- Ties the root of an upright column to the deck of a tray-carrying robot, and supports the end of the lowest shelf.
- Datum: deck surface, at the middle of the column's flat inner face.
- Column: extruded aluminium, 108 mm wide, with a 5.5 mm thick pad, 54 mm wide, behind the face. The pad can be tapped M5.
- Deck: aluminium, 6.35 mm, screwed from below. Two M6 screws already run up into the column, 10 mm outside the face.
- Shelf: underside 25 mm up, held at x = ±15, 29 mm in from the face, on stock M4 pillars.
- A cable harness with plugs crosses the deck into the column through a way 20 mm wide and 12 high. It is laid in, not threaded.
- Headroom beside the column: 18.5 mm.
- Load: 96 N m at the column's root, either way, from a push high up.
- 1,600 a year.

The root's own screws sit only 10 mm from the column's face, a short lever for 96 N m. A solid block against that face adds a second hold. Two M5 bolts run through it into the pad, 8.5 mm up; with the column's two screws the load comes to 96 / (2 × 10 + 2 × 8.5 mm) = 2.6 kN each.

The block is sawn from 40 × 20 mm aluminium flat bar and milled down to 17 mm, which is not a stock thickness. At 82 × 40 × 17 mm it fits under the 18.5 mm. Two M6 threads at x = ±33, 25 mm in from the face, take screws from under the deck. Two M4 threads at x = ±15 take the shelf's pillars, which need be only 8 mm high.

The harness sets the middle. A channel 20 × 12 mm is milled along the underside, open below, so the cables are laid in with their plugs on. All the holes keep clear of it, and 5 mm of metal bridges it.

CAD program (build123d, mm):

```python
"""Column foot."""

from build123d import *

CLEAR = {3: 3.4, 4: 4.5, 5: 5.5, 6: 6.6}
SIDES = (-1, 1)
COLUMN_Y = 209
FOOT_W, FOOT_L, FOOT_H, FOOT_BOLT_X, FOOT_BOLT_Z = 82, 40, 17, 23, 8.5
HARNESS_WAY = (20, 12, 3.5)  # open below in column and foot: the head's harness is laid in with its plugs on
FOOT_DECK_SCREWS = [(x * 33, 184) for x in SIDES]
FOOT_SHELF_SCREWS = [(x * 15, 180) for x in SIDES]


def facing(origin, way, x_dir=None):
    """A place whose z points along way."""
    return Plane(origin=Vector(origin), x_dir=x_dir, z_dir=way).location


with BuildPart() as foot:
    Box(FOOT_W, FOOT_L, FOOT_H, align=(Align.CENTER, Align.MAX, Align.MIN))
    Box(HARNESS_WAY[0], FOOT_L, HARNESS_WAY[1], align=(Align.CENTER, Align.MAX, Align.MIN), mode=Mode.SUBTRACT)
    with Locations(*(facing((s * FOOT_BOLT_X, 0, FOOT_BOLT_Z), (0, 1, 0)) for s in SIDES)):
        Hole(CLEAR[5] / 2)
    for size, spots in ((6, FOOT_DECK_SCREWS), (4, FOOT_SHELF_SCREWS)):  # tapped through
        with Locations(*((x, y - COLUMN_Y) for x, y in spots)):
            Hole(size / 2)

result = foot.part
```
